This part carries a table's rotary axis C from one side of its tilt axis A. In mm from where the axes cross, x along C to the workpiece and y along A, a flange with a Ø119 recess seats at y = 149 (six M8 on Ø95, two Ø8 dowels at R29); a bearing retainer of Ø187 at x = −28 (ten M6 on Ø173); a Ø160 bearing ends at −51; a Ø160 stator spans −60 to −120; a Ø190 clamp seats at −138 (eight M6 on Ø176, one Ø8 dowel at R88); a cover at −174 (eight M5 on Ø204); an M6 nipple at −43 greases the bearing; an M4 screw at −108 holds the earth lead; and plates of 56 × 80 and 46 × 69 close access openings. It takes 2,000 N along C, 332 N m about A, 235 N m about C and coolant, passes five leads up to Ø7 from clamp to flange, and clears a Ø160 faceplate and a bed 235 below A; 60 a year.

An L-shaped beam with a drum and an internal lead way suits a casting. I choose ductile iron, which is stiff and tough enough for threads under reversing torque. Sand moulds fit 60 a year.

The mould parts through both axes, with about 1° of draft. The drum's ends and the beam's back are drawn square and get theirs as milling stock. The box at the drum's rear and the rib's flanks stay as cast, and square ones would drag on the sand as the pattern is drawn, so they lean too. At the parting the box stands 0.6 mm proud of its cover, as the duct's hump does, and its front slopes into the drum at 45°, which spares a sharp inner corner. The rib grows 0.15 mm wider on each side toward its foot. One core forms the lead duct, 48 × 18 mm, which leaves 6 mm of wall under its outer hump.

The pocket round the faceplate has a flat 84.5 mm from C, 4.5 mm clear of the plate. The beam's back is at 136.5 mm, so the beam is 52 mm deep there, less its openings, and R100 blends carry it into the drum. The retainer is wider than the flat allows, so an undercut of R95.5, 16 mm wide, lets it slide in sideways.

The drum's radius is 108 mm, 13 mm outside the clamp's bore. Its farthest rear corner swings at 213 mm about A and clears the bed by 22 mm. All bearing and clamp seats are ground in line after milling.

CAD program (FreeCAD, mm):

```python
"""Arm."""

import FreeCAD as App
import Part
from FreeCAD import Vector
from math import cos, radians, sin, sqrt, tan

C_OFFSET = 189
DRAFT = 1.05  # degrees, on the beam's front and heel, the duct's hump, the side pad, the box and the rib
LEAN = tan(radians(DRAFT))
GASKET_SQUEEZED = 0.8
DRUM_R, DRUM_FRONT, DRUM_REAR, DRUM_EDGE = 108, -28, -174, 6
BLEND = 5
RIB_HALF, RIB_TOP, RIB_RAMP_START, RIB_RAMP_ANGLE, RIB_KNEE, RIB_NOSE = 18.5, 122.5, -74, 23.5, 6, 12
BOX_HALF, BOX_OUT, BOX_FRONT = 40, 120, -159.5
HUMP_OUT = 125  # over the cable duct
PAD_OUT, PAD_LENGTH, PAD_HALF = 111.5, 57, 40
ARM_BACK, ARM_HALF, ARM_REAR, ARM_END_R, ARM_BLEND = 136.5, 59.5, -119, 112.5, 100
ARM_FRONT, ARM_LIP, ARM_CREST, ARM_BEVEL_START, ARM_BEVEL = 63, 81, 70, 28, 17
POCKET_R, POCKET_FLAT, POCKET_BLEND = 94, 84.5, 30
SLOT_HALF, SLOT_FLOOR, SLOT_CORNER, SLOT_START = 31, 102.5, 10, 24
BOSS_R, BOSS_END = 59.5, 149
SIDE_SCREWS = (18, 30)
SIDE_X = DRUM_FRONT - PAD_LENGTH / 2
SIDE_POCKET, SIDE_POCKET_FLOOR, NIPPLE_AT = (47, 42), 96, (-43, 11)  # 10 mm round the nipple for the grease gun
POCKET_PLATE, POCKET_PLATE_THICK, POCKET_PLATE_EDGE = (46, 69), 7, (29, 98)
POCKET_SCREWS = [(x, y) for x in (8.5, -16.5) for y in (28.5, -28.5)]
WINDOW, WINDOW_DEPTH = (22, 38), 16
DUCT_IN, DUCT_OUT, DUCT_HALF, DUCT_CORNER, DUCT_MOUTH = 101, 119, 24, 6.5, -108
LID_SCREWS = (102, 8, 22.5)  # radius, count, first angle
WAY_R = 20
GROMMET_R = 22
GROMMET_THICK = 4
WAY_END = 107
PLAY = 0.1
DOWEL_PRESS = {6: 5.98, 8: 7.97}
DOWEL_SLIP = {6: 6.04, 8: 8.04}  # in place of H7, where the arm slides on to its dowels
MAIN_OUT = 80
MAIN_REAR = 23
SEAL_OUT = 70
ARM_SEAT = BOSS_END - C_OFFSET
ARM_SCREWS = (47.5, 6, 0)
ARM_DOWELS = (29, (90, 255))
UNDERCUT_R = 95.5
UNDERCUT_WIDTH = 16
ROTARY_RING_SCREWS = (86.5, 10, 0)
ROTARY_STATOR = (61, 80, 32, 92)
ROTARY_CLAMP_AT = 110
ARM_EARTH_AT, ARM_EARTH_SPOT = (90, 0), 24  # on the floor of the duct's mouth
CLAMP_R = 95
CLAMP_SCREWS = (88, 8, 22.5)
SEAT_DOWEL = (88, (180,))
SEAT_DOWEL_PROUD = 8
SPOT_DEPTH = 1.5
PITCH = {3: 0.5, 4: 0.7, 5: 0.8, 6: 1, 8: 1.25, 10: 1, 12: 1.75}
TAP_DRILL = {3: 2.5, 4: 3.3, 5: 4.2, 6: 5, 8: 6.8, 10: 9, 12: 10.2}
ROTARY_IN_ARM = App.Placement(Vector(DRUM_FRONT, 0, 0), App.Rotation(Vector(0, 1, 0), Vector(0, 0, -1), Vector(-1, 0, 0)))  # x points at the cable duct
TILT_IN_ARM = App.Placement(Vector(0, C_OFFSET, 0), App.Rotation(Vector(0, 0, -1), Vector(-1, 0, 0), Vector(0, 1, 0)))
SIDE_SEAT = App.Placement(Vector(SIDE_X, -PAD_OUT, 0), App.Rotation(Vector(1, 0, 0), 90))
ALONG_BEVEL = Vector(cos(radians(ARM_BEVEL)), sin(radians(ARM_BEVEL)), 0)
OFF_BEVEL = Vector(ALONG_BEVEL.y, -ALONG_BEVEL.x, 0)
POCKET_SEAT = App.Placement(
    Vector(*POCKET_PLATE_EDGE) - ALONG_BEVEL * (POCKET_PLATE[0] / 2) - OFF_BEVEL * (POCKET_PLATE_THICK + GASKET_SQUEEZED),
    App.Rotation(ALONG_BEVEL, Vector(0, 0, 1), OFF_BEVEL))


def polar(r, angle):
    return r * cos(radians(angle)), r * sin(radians(angle))


def bolt_circle(r, count, start=0):
    return [polar(r, start + 360 * k / count) for k in range(count)]


def spaced(r, angles):
    return [polar(r, angle) for angle in angles]


def corners(x, y):
    return [(x, y), (-x, y), (-x, -y), (x, -y)]


def flipped(p):
    return Vector(p.x, -p.y, 0)


def with_neighbours(points):
    return zip(points[-1:] + points[:-1], points, points[1:] + points[:1])


def arc(start, end, centre):
    """The shorter arc about a centre."""
    middle = centre + ((start + end) * 0.5 - centre).normalize() * (start - centre).Length
    return Part.Arc(start, middle, end).toShape()


def corner_centre(before, here, after, r):
    """The point in a corner that is r from both its sides."""
    u, v = (before - here).normalize(), (after - here).normalize()
    return here + (u + v).normalize() * (r / sin(u.getAngle(v) / 2))


def outline(points):
    """A polygon; a third number rounds that corner."""
    turns = []
    for before, p, after in with_neighbours(points):
        here = Vector(*p[:2])
        if len(p) > 2:
            before, after = Vector(*before[:2]), Vector(*after[:2])
            centre = corner_centre(before, here, after, p[2])
            u, v = (before - here).normalize(), (after - here).normalize()
            start, end = here + u * (centre - here).dot(u), here + v * (centre - here).dot(v)
            turns.append((start, end, [arc(start, end, centre)]))
        else:
            turns.append((here, here, []))
    edges = []
    for (_, end, bend), following in zip(turns, turns[1:] + turns[:1]):
        edges += bend + [Part.LineSegment(end, following[0]).toShape()]
    return Part.Face(Part.Wire(edges))


def rounded(width, height, r, x=0):
    """A rectangle with round corners, centred on (x, 0)."""
    return outline([(x + a, b, r) for a, b in corners(width / 2, height / 2)])


def across_y(y):
    """A frame square to y, with x to the right and z up; it extrudes toward -y."""
    return App.Placement(Vector(0, y, 0), App.Rotation(Vector(1, 0, 0), 90))


def across_x(x):
    """A frame square to x, with y to the right and z up; it extrudes toward +x."""
    return App.Placement(Vector(x, 0, 0), App.Rotation(Vector(0, 1, 0), Vector(0, 0, 1), Vector(1, 0, 0)))


def extruded(face, frame, length):
    """A face drawn in the frame's x and y, extruded along its z."""
    return face.extrude(Vector(0, 0, length)).transformed(frame.toMatrix())


def root_blend(half, turn):
    """The blends at the foot of a flat-sided pad on the drum, joined under it; turn is the pad's direction."""
    centre = Vector(sqrt((DRUM_R + BLEND) ** 2 - (half + BLEND) ** 2), half + BLEND, 0)
    foot = centre * (DRUM_R / (DRUM_R + BLEND))
    inner = foot - Vector(10, 4, 0)
    side = Vector(centre.x, half, 0)
    edges = Part.makePolygon([foot, inner, flipped(inner), flipped(foot)]).Edges
    edges += [
        arc(flipped(foot), flipped(side), flipped(centre)),
        Part.LineSegment(flipped(side), side).toShape(),
        arc(side, foot, centre),
    ]
    return Part.Face(Part.Wire(edges)).rotated(Vector(0, 0, 0), Vector(0, 0, 1), turn)


def ramp_outline():
    """What the rib's ramp takes off the drum's upper front edge, in x and z."""
    rise = tan(radians(RIB_RAMP_ANGLE))
    nose = RIB_TOP - (DRUM_FRONT - RIB_RAMP_START) * rise
    return outline([(RIB_RAMP_START - 10, RIB_TOP + 10 * rise), (DRUM_FRONT, nose, RIB_NOSE), (DRUM_FRONT, nose - 20), (DRUM_FRONT + 5, nose - 20), (DRUM_FRONT + 5, RIB_TOP + 10 * rise)])


def beam_outline():
    """The arm's section in y and z: its flanks sweep out from the back into the drum."""
    centre = Vector(sqrt((DRUM_R + ARM_BLEND) ** 2 - (ARM_HALF + ARM_BLEND) ** 2), ARM_HALF + ARM_BLEND, 0)
    crest = Vector(ARM_CREST, centre.y - sqrt(ARM_BLEND**2 - (centre.x - ARM_CREST) ** 2), 0)
    lip = Vector(ARM_FRONT - 2, ARM_LIP, 0)
    flank = Vector(centre.x, ARM_HALF, 0)
    back = Vector(ARM_BACK, ARM_HALF, 0)
    edges = Part.makePolygon([flipped(crest), flipped(lip), lip, crest]).Edges
    edges.append(arc(crest, flank, centre))
    edges += Part.makePolygon([flank, back, flipped(back), flipped(flank)]).Edges
    edges.append(arc(flipped(flank), flipped(crest), flipped(centre)))
    return Part.Face(Part.Wire(edges))


def pocket_outline():
    """The arm's pocket round the faceplate, in y and z."""
    x = POCKET_FLAT - POCKET_BLEND
    centre = Vector(x, sqrt((POCKET_R - POCKET_BLEND) ** 2 - x**2), 0)
    flat = Vector(POCKET_FLAT, centre.y, 0)
    rim = centre * (POCKET_R / (POCKET_R - POCKET_BLEND))
    return Part.Face(Part.Wire([
        Part.LineSegment(flipped(flat), flat).toShape(),
        arc(flat, rim, centre),
        Part.Arc(rim, Vector(-POCKET_R, 0, 0), flipped(rim)).toShape(),
        arc(flipped(rim), flipped(flat), flipped(centre)),
    ]))


def slot_outline():
    """The slot in the pocket's floor, which leads to the pocket plate."""
    return rounded(SLOT_FLOOR, 2 * SLOT_HALF, SLOT_CORNER, SLOT_FLOOR / 2)


def drafted(points, height):
    """An outline in x and y, drawn both ways from the arm's parting."""
    parting = [Vector(*p) for p in points]
    inset = [corner_centre(*three, height * LEAN) for three in with_neighbours(parting)]
    faces = []
    for side in (1, -1):
        end = [p + Vector(0, 0, side * height) for p in inset]
        faces.append(Part.Face(Part.makePolygon(end + end[:1])))
        for k in range(len(parting)):
            faces.append(Part.Face(Part.makePolygon([parting[k - 1], parting[k], end[k], end[k - 1], parting[k - 1]])))
    return Part.Solid(Part.Shell(faces))


def drafted_block(x0, x1, y0, y1, height):
    return drafted([(x0, y0), (x1, y0), (x1, y1), (x0, y1)], height)


def beam_plan(back):
    """The arm in x and y at the parting: heel, lips and bevel."""
    lips, run = ARM_FRONT - (ARM_LIP - BLEND) * LEAN, 100
    return [(ARM_REAR, lips), (ARM_BEVEL_START, lips), (ARM_BEVEL_START + run, lips + run * tan(radians(ARM_BEVEL))), (ARM_BEVEL_START + run, back), (ARM_REAR, back)]


def drum_body():
    flat = BOX_HALF - BLEND
    ramp = extruded(ramp_outline(), across_y(DRUM_R), 2 * DRUM_R)

    end = DRUM_FRONT - DRUM_EDGE - 1
    toe = RIB_TOP - (end - RIB_RAMP_START) * tan(radians(RIB_RAMP_ANGLE))
    spare = RIB_HALF + 0.6  # spare width, which the flanks' draft takes off
    rib = extruded(outline([(DRUM_REAR, DRUM_R - 20), (end, DRUM_R - 20), (end, toe), (RIB_RAMP_START, RIB_TOP, RIB_KNEE), (DRUM_REAR, RIB_TOP)]), across_y(spare), 2 * spare)
    crest = [e for e in rib.Edges if abs(e.CenterOfMass.y) > RIB_HALF - 1 and min(v.Z for v in e.Vertexes) > DRUM_R - 15]
    rib = rib.makeFillet(BLEND, crest)
    top = RIB_TOP - BLEND  # here the leaning flanks are RIB_HALF from the middle
    flanks = outline([(-RIB_HALF - top * LEAN, 0), (RIB_HALF + top * LEAN, 0), (RIB_HALF - top * LEAN, 2 * top), (top * LEAN - RIB_HALF, 2 * top)])
    rib = rib.common(extruded(flanks, across_x(DRUM_REAR - 1), DRUM_FRONT - DRUM_REAR))

    rib_foot = extruded(root_blend(RIB_HALF, 90), across_x(DRUM_REAR), DRUM_FRONT - DRUM_REAR - DRUM_EDGE).cut(ramp)

    pad = extruded(root_blend(PAD_HALF, 180), across_x(DRUM_FRONT - PAD_LENGTH), PAD_LENGTH)
    pad = pad.common(extruded(rounded(PAD_LENGTH, 2 * (PAD_HALF + BLEND), 2 * BLEND, SIDE_X), across_y(-80), 40))
    pad = pad.fuse(extruded(rounded(PAD_LENGTH, 2 * PAD_HALF, BLEND, SIDE_X), across_y(-95), PAD_OUT - 95)).removeSplitter()
    pad = pad.fuse(drafted_block(DRUM_FRONT - PAD_LENGTH - flat * LEAN, SIDE_X, -PAD_OUT - 2, -95, flat))
    pad = pad.cut(Part.makeBox(100, 10, 100, Vector(DRUM_FRONT - PAD_LENGTH - 10, -PAD_OUT - 10, -50))).removeSplitter()

    foot = BOX_FRONT + 30  # inside the drum
    box = extruded(rounded(BOX_OUT, 2 * BOX_HALF, BLEND, -BOX_OUT / 2), across_x(DRUM_REAR), foot - DRUM_REAR)
    box = box.fuse(extruded(root_blend(BOX_HALF, 180), across_x(DRUM_REAR), foot - DRUM_REAR)).removeSplitter()
    box = box.fuse(drafted_block(DRUM_REAR - 2, foot, -BOX_OUT - flat * LEAN, -DRUM_R, flat)).removeSplitter()
    # Its front slopes into the drum at 45 degrees, and leans with the draft
    slope = [(DRUM_REAR - 5, -BOX_OUT - 10), (BOX_FRONT - 10, -BOX_OUT - 10), (BOX_FRONT + BOX_OUT + 10, 10), (DRUM_REAR - 5, 10)]
    box = box.common(drafted(slope, BOX_HALF + BLEND))

    profile = outline([(DRUM_REAR, 0), (DRUM_FRONT, 0), (DRUM_FRONT, -DRUM_R, DRUM_EDGE), (DRUM_REAR, -DRUM_R)])
    body = profile.transformed(across_y(0).toMatrix()).revolve(Vector(0, 0, 0), Vector(1, 0, 0), 360)
    body = body.fuse(box).removeSplitter().cut(ramp)
    hump_length = ARM_REAR - DRUM_REAR + 5
    hump = extruded(rounded(HUMP_OUT, 2 * BOX_HALF, BLEND, HUMP_OUT / 2), across_x(DRUM_REAR), hump_length)
    hump = hump.fuse(extruded(root_blend(BOX_HALF, 0), across_x(DRUM_REAR), hump_length)).removeSplitter()
    body = body.fuse(hump).removeSplitter()
    body = body.fuse(drafted_block(DRUM_REAR - 2, ARM_REAR + 5, DRUM_R, HUMP_OUT + flat * LEAN, flat))
    body = body.cut(Part.makeBox(10, 300, 300, Vector(DRUM_REAR - 10, -150, -150))).removeSplitter()
    return body.fuse([rib, rib_foot, pad]).removeSplitter()


def beam_end():
    """The arm ends in an arc about the tilt axis."""
    edges = [Part.Arc(Vector(0, ARM_END_R, 0), Vector(ARM_END_R, 0, 0), Vector(0, -ARM_END_R, 0)).toShape()]
    edges += Part.makePolygon([Vector(0, -ARM_END_R, 0), Vector(DRUM_REAR, -ARM_END_R, 0), Vector(DRUM_REAR, ARM_END_R, 0), Vector(0, ARM_END_R, 0)]).Edges
    return extruded(Part.Face(Part.Wire(edges)), across_y(BOSS_END), BOSS_END)


def beam_body():
    body = extruded(beam_outline(), across_x(ARM_REAR), ARM_END_R - ARM_REAR + 5)
    body = body.common(beam_end())
    body = body.common(drafted(beam_plan(BOSS_END), ARM_LIP + 10))
    body = body.cut(extruded(pocket_outline(), across_x(DRUM_FRONT), ARM_END_R - DRUM_FRONT))
    body = body.cut(extruded(slot_outline(), across_x(SLOT_START), ARM_END_R))
    return body.removeSplitter()


def chamfered(profile):
    """A turned section's corners, with its chamfers worked in."""
    points = []
    for before, p, after in with_neighbours(profile):
        here = Vector(*p[:2])
        points += [here + (Vector(*q[:2]) - here).normalize() * p[2] for q in (before, after)] if len(p) > 2 else [here]
    return [(p.x, p.y) for p in points]


def turned(profile, frame):
    """A section in radius and height, turned about the frame's z."""
    section = outline(chamfered(profile)).transformed(across_y(0).toMatrix())
    return section.revolve(Vector(0, 0, 0), Vector(0, 0, 1), 360).transformed(frame.toMatrix())


def holes(points, d, start, end, frame):
    """Cutters for a pattern of plain holes along the frame's z."""
    along = frame.Rotation.multVec(Vector(0, 0, 1))
    return [Part.makeCylinder(d / 2, abs(end - start), frame.multVec(Vector(*p, min(start, end))), along) for p in points]


def tapped(points, d, start, length, frame):
    """Cutters for blind tapped holes: the thread, and the tap drill two pitches deeper."""
    pitch = PITCH[d]
    return holes(points, d, start, start + length, frame) + holes(points, TAP_DRILL[d], start, start + length + (2 * pitch if length > 0 else -2 * pitch), frame)


def arm_duct():
    """The cored cable duct along the drum, with its mouth beside the clamp"""
    along, mouth = [
        extruded(rounded(DUCT_OUT - inner, 2 * DUCT_HALF, DUCT_CORNER, (inner + DUCT_OUT) / 2), across_x(DRUM_REAR), end - DRUM_REAR)
        for inner, end in ((DUCT_IN, 0), (MAIN_OUT - 15, DUCT_MOUTH))
    ]
    return along.fuse(mouth).removeSplitter()


rotary, tilt = ROTARY_IN_ARM, TILT_IN_ARM
arm = drum_body().fuse(beam_body()).removeSplitter()
arm = arm.fuse(turned([(0, ARM_SEAT), (BOSS_R - PLAY, ARM_SEAT, 1), (BOSS_R - PLAY, ARM_BACK - C_OFFSET), (0, ARM_BACK - C_OFFSET)], tilt)).removeSplitter()
rear = DRUM_FRONT - DRUM_REAR
bore = [(0, -UNDERCUT_WIDTH), (UNDERCUT_R, -UNDERCUT_WIDTH), (UNDERCUT_R, 0), (MAIN_OUT, 0, 0.4), (MAIN_OUT, MAIN_REAR), (SEAL_OUT + 2, MAIN_REAR), (SEAL_OUT + 2, ROTARY_STATOR[2]),
        (ROTARY_STATOR[1], ROTARY_STATOR[2]), (ROTARY_STATOR[1], ROTARY_CLAMP_AT, 1), (CLAMP_R, ROTARY_CLAMP_AT), (CLAMP_R, rear - 1), (CLAMP_R + 1, rear), (0, rear)]
arm = arm.cut(turned(bore, rotary))
arm = arm.cut(arm_duct())
arm = arm.cut(holes([(0, 0)], 2 * WAY_R, ARM_SEAT, WAY_END - C_OFFSET, tilt) + holes([(0, 0)], 2 * GROMMET_R, ARM_SEAT, ARM_SEAT - GROMMET_THICK, tilt))
arm = arm.cut(extruded(rounded(POCKET_PLATE[0] + 1, POCKET_PLATE[1] + 1, BLEND + 0.5), POCKET_SEAT, 40))
arm = arm.cut(extruded(rounded(*WINDOW, DUCT_CORNER), POCKET_SEAT, -WINDOW_DEPTH))
arm = arm.cut(extruded(rounded(*SIDE_POCKET, DUCT_CORNER), SIDE_SEAT, SIDE_POCKET_FLOOR - PAD_OUT))
arm = arm.cut(tapped(POCKET_SCREWS, 5, 0, -12, POCKET_SEAT))
arm = arm.cut(tapped(corners(*SIDE_SCREWS), 8, 0, -12, SIDE_SEAT))
arm = arm.cut(holes([NIPPLE_AT], 6, SIDE_POCKET_FLOOR, SIDE_POCKET_FLOOR - 8, across_y(0)) + holes([NIPPLE_AT], TAP_DRILL[6], SIDE_POCKET_FLOOR, MAIN_OUT - 4, across_y(0)))
arm = arm.cut(tapped(bolt_circle(*ROTARY_RING_SCREWS), 6, 0, 15, rotary))
arm = arm.cut(tapped(bolt_circle(*CLAMP_SCREWS), 6, ROTARY_CLAMP_AT, -14, rotary))
arm = arm.cut(tapped(bolt_circle(*LID_SCREWS), 5, rear, -14, rotary))
arm = arm.cut(holes(spaced(*SEAT_DOWEL), DOWEL_PRESS[8], ROTARY_CLAMP_AT, ROTARY_CLAMP_AT + SEAT_DOWEL_PROUD - 20, rotary))
arm = arm.cut(tapped(bolt_circle(*ARM_SCREWS), 8, ARM_SEAT, -21, tilt))
arm = arm.cut(holes(spaced(*ARM_DOWELS), DOWEL_SLIP[8], ARM_SEAT, ARM_SEAT - 12, tilt))
floor = DRUM_FRONT - DUCT_MOUTH
arm = arm.cut(holes([ARM_EARTH_AT], ARM_EARTH_SPOT, floor, floor - SPOT_DEPTH, rotary) + tapped([ARM_EARTH_AT], 4, floor - SPOT_DEPTH, -8, rotary))

result = arm.removeSplitter()
Part.show(result)
```
